The robot's hand swings on a 60 mm trunnion that is part of a cast aluminium cheek. An oil seal in the hand would wear a groove into that soft metal, so I need a running surface for it.

Measure from the cheek's flat face at the trunnion's root. The seal is 65 × 85 × 8, and its lip runs between 9.5 and 11 mm from that face. The inner ring of a 6812 bearing (60 × 78 × 10) begins at 13 mm and needs a shoulder there. Its outer ring starts at 65.8 mm diameter and must stay free.

The part goes onto the trunnion from the bearing's side. Later the cheek is pushed into the hand, so the lip has to slide on over the same end. The hand swings ±119° at up to 245°/s, with oil inside and welding dust outside. We build 400 a year.

The lip needs a hard, smooth 65 mm track, and the trunnion is 60 mm. That leaves a ring with a wall of 2.5 mm.

I turn it from 16MnCr5 tube, case-harden it, then grind the bore and plunge-grind the outside. Hardening can move a thin 60 mm ring by as much as the whole 0.05 mm of its fit, so the bore gets its size only afterwards. Plunge grinding leaves no spiral marks that could pump oil past the lip.

The ring is 13 mm long and fills the space from the cheek's face to the bearing, so its end is the bearing's shoulder. At that end the outside tapers from 65 to 63.8 mm over 1.5 mm. The taper leads the lip on and ends 0.5 mm before the lip's track. The end face also stays well inside the bearing's outer ring.

Left sharp, the taper's small end would be an edge at 63.8 mm. Before it is fitted, the lip of a 65 mm seal is some 1 to 1.5 mm smaller than its shaft, so it can be as small as 63.5 mm, and such an edge can nick it. I round the edge with a radius of 0.6 mm and polish it after grinding. The rounding begins at 63 mm, inside the lip, and the bearing's shoulder still reaches that far.

The bore is 59.95 mm, 0.05 mm tight on the trunnion, so the ring needs no key or screw. At the cheek's end it opens to 61 mm over 0.5 mm, to start it straight.

The model, in OpenSCAD:

```openscad
// Seal sleeve.
//
// z runs along the trunnion toward the cheek: the bearing begins at z = 73, and the cheek's flat face is z = 86.

$fn = 192;

LEAD_IN = 0.5;
SHRINK = 0.05;

FORK = 86;
TRUNNION = 60;  // 6812 bearing's bore
SLEEVE_D = 65;  // Hand seal, DIN 3760
SLEEVE_FROM = FORK - 13;
TAPER_D = SLEEVE_D - 1.2;
TAPER = 1.5;
LIP_EDGE = 0.6;  // radius at the taper's small end, polished, where the seal's lip slides on

// Arc from the end face to the taper, tangent to both.
module half_section() {
    turn = atan2(TAPER, (SLEEVE_D - TAPER_D) / 2);
    x = TAPER_D / 2 - LIP_EDGE * tan(turn / 2);
    z = SLEEVE_FROM + LIP_EDGE;
    steps = 16;
    lip_edge = [for (i = [0:steps])
        let (a = -90 + turn * i / steps)
        [x + LIP_EDGE * cos(a), z + LIP_EDGE * sin(a)]];

    polygon(concat(
        lip_edge,
        [
            [SLEEVE_D / 2, SLEEVE_FROM + TAPER],
            [SLEEVE_D / 2, FORK],
            [(TRUNNION + 1) / 2, FORK],
            [(TRUNNION - SHRINK) / 2, FORK - LEAD_IN],
            [(TRUNNION - SHRINK) / 2, SLEEVE_FROM]
        ]
    ));
}

rotate_extrude() half_section();
```
